This nut clamps a flared plastic tube onto a fitting. Heights are from the fitting's flange face, with the joint tight.

- Tube: 25.4 ±0.2 mm, passing out through the nut.
- Male thread: right-hand trapezoidal, 33.5 x 2, 30°, from 2.5 to 21.5.
- Beyond it, the flared tube is up to 30.9 in diameter.
- A loose ring, 30.6 in diameter and 10.5 long, presses the flare. Its back must stand at 43.3. Both its ends have a hollow cone at 70° to the axis, 27.6 wide at the mouth.
- A signal hoop on the flange, 42.5 across, has its face at 1.8. Two opposite lobes reach out to radius 21.45 and up to 2.7. The nut must press both in together by about 0.8, repeatedly, starting just before tight.
- After 0.8 more travel the nut must stop on the hoop.
- Clamping force is about 950 N at 3.4 N m, by hook spanner.
- The nut stays within 55 mm diameter.
- Acid fumes, 120 °C; 20,000 a year.

PFA stands the fumes and heat, and moulding with an unscrewing core gives the thread. PFA sinks in thick places, so the shape is about even walls.

The spanner band is 49 mm across. Its 18 grooves, 4 wide and about 3 deep, leave some 4.6 between groove floor and thread. They run out onto the 42.5 barrel, so they draw along the axis and leave no closed slot for acid. One hook at 3.4 N m puts about 8 MPa on a rib.

Eighteen teeth, 3 long, stand on a 43.5 circle. Their inner sides are at about radius 20.6, so they press the lobes in by 0.85. An even number meets both lobes at once. The tips are at 2.6 when tight, 0.1 below the lobes' tops.

The chamber is 31.3 wide and clears the flare. Its floor is 37.7 from the toothed face, which puts the ring's back at 43.3. The 5 mm end wall has a low cone that centres the ring, and a 26.2 hole for the tube.

The model, in CadQuery:

```python
"""Union nut; z counts from the toothed face towards the tube's way out. With the joint tight, z = 0 is 5.6 from the flange face."""

from math import radians, tan
import cadquery as cq

CORE_DRAFT, DRAFT = 0.5, 1
CORE_SLOPE, SLOPE = tan(radians(CORE_DRAFT)), tan(radians(DRAFT))
TUBE_D = 25.4
CONE_ANGLE = 70  # to the axis; of the end wall's low cone, which fits the loose ring's
CONE_SLOPE = tan(radians(CONE_ANGLE))
THREAD_D = 33.5
PITCH = 2
CLICK_T = 1.8
NUT_REACH = 47.5  # flange face to nut end, with the nut run right down
BAND_D, BAND_L, BAND_EDGE, BAND_ROOT_R = 49, 19, 1.2, 0.8
BARREL_D, BEVEL_L, BEVEL_ANGLE, BEVEL_EDGE = 42.5, 4, 30, 2
GROOVES, GROOVE_W, GROOVE_L, GROOVE_R = 18, 4, 15, 0.3
TEETH, TOOTH_D, TOOTH_L, TOOTH_CIRCLE, TOOTH_EDGE = 18, 2.4, 3, 43.5, 0.15
END_WALL = 5  # thin enough not to sink
TUBE_HOLE, HOLE_CHAMFER = TUBE_D + 0.8, 0.4  # slides on the 25.4 tube
CHAMBER_D, CHAMBER_R, NUT_THREAD_L = 31.3, 0.5, 24  # room for cuff and grip ring; no shoulder meets the boss
MOUTH_D, MOUTH_L = 35.5, 3  # leads the nut onto the thread
NUT_DOWN = CLICK_T + TOOTH_L
NUT_L = NUT_REACH - NUT_DOWN
CHAMBER_END = NUT_L - END_WALL
GRIP_CONE_D = 27.6


def nut_room():
    """The inside of the nut: thread, chamber for cuff and grip ring, the ring's seat, tube hole."""
    hole_end, chamber_start, chamber_root = NUT_L - HOLE_CHAMFER, NUT_THREAD_L + PITCH, (CHAMBER_D / 2, CHAMBER_END)
    hole = TUBE_HOLE / 2 + END_WALL * CORE_SLOPE
    outline = (
        cq.Sketch()
        .polygon([(0, 0), (MOUTH_D / 2 + MOUTH_L * SLOPE, 0), (MOUTH_D / 2, MOUTH_L - HOLE_CHAMFER), (THREAD_D / 2, MOUTH_L),
                  (THREAD_D / 2, NUT_THREAD_L), (CHAMBER_D / 2 + (CHAMBER_END - chamber_start) * CORE_SLOPE, chamber_start), chamber_root,
                  (GRIP_CONE_D / 2, CHAMBER_END), (hole, CHAMBER_END - (GRIP_CONE_D / 2 - hole) / CONE_SLOPE),
                  (TUBE_HOLE / 2, hole_end), (0, hole_end), (0, 0)])
        .vertices(cq.selectors.NearestToPointSelector((*chamber_root, 0)))
        .fillet(CHAMBER_R)
        .reset()
    )
    return cq.Workplane("XZ").placeSketch(outline).revolve(360, (0, 0), (0, 1))


band_top = (BAND_D / 2 - BAND_L * SLOPE, BAND_L)
bevel_start = (BARREL_D / 2 - (NUT_L - BEVEL_L - BAND_L) * SLOPE, NUT_L - BEVEL_L)
bevel_end = (bevel_start[0] - BEVEL_L * tan(radians(BEVEL_ANGLE)), NUT_L)
room = nut_room()
outline = cq.Sketch().polygon(
    [(0, 0), (BAND_D / 2, 0), band_top, (BARREL_D / 2, BAND_L), bevel_start, bevel_end,
     (TUBE_HOLE / 2 + HOLE_CHAMFER, NUT_L), (TUBE_HOLE / 2, NUT_L - HOLE_CHAMFER), (0, NUT_L - HOLE_CHAMFER), (0, 0)]
)
for corner, radius in ((band_top, BAND_EDGE), ((BARREL_D / 2, BAND_L), BAND_ROOT_R),
                       (bevel_start, BEVEL_EDGE), (bevel_end, BEVEL_EDGE)):
    outline = outline.vertices(cq.selectors.NearestToPointSelector((*corner, 0))).fillet(radius).reset()
nut = cq.Workplane("XZ").placeSketch(outline).revolve(360, (0, 0), (0, 1)).cut(room)

# Grooves for the hook spanner, which run out on the barrel
groove = (
    cq.Workplane("XY", origin=(BAND_D / 2 + BAND_L * CORE_SLOPE, 0, BAND_L - GROOVE_L))
    .placeSketch(cq.Sketch().rect(BAND_D - BARREL_D, GROOVE_W).vertices().fillet(GROOVE_R).reset())
    .extrude(GROOVE_L + BAND_ROOT_R, taper=-CORE_DRAFT)
)
for i in range(GROOVES):
    nut = nut.cut(groove.rotate((0, 0, 0), (0, 0, 1), (i + 0.5) * 360 / GROOVES))

# Teeth that work the click ring
teeth = (
    cq.Workplane(cq.Plane(origin=(0, 0, 0), xDir=(1, 0, 0), normal=(0, 0, -1)))
    .polarArray(TOOTH_CIRCLE / 2, 0, 360, TEETH)
    .circle(TOOTH_D / 2)
    .extrude(TOOTH_L, taper=DRAFT)
)
nut = nut.union(teeth).edges("<Z").fillet(TOOTH_EDGE)

result = nut
```
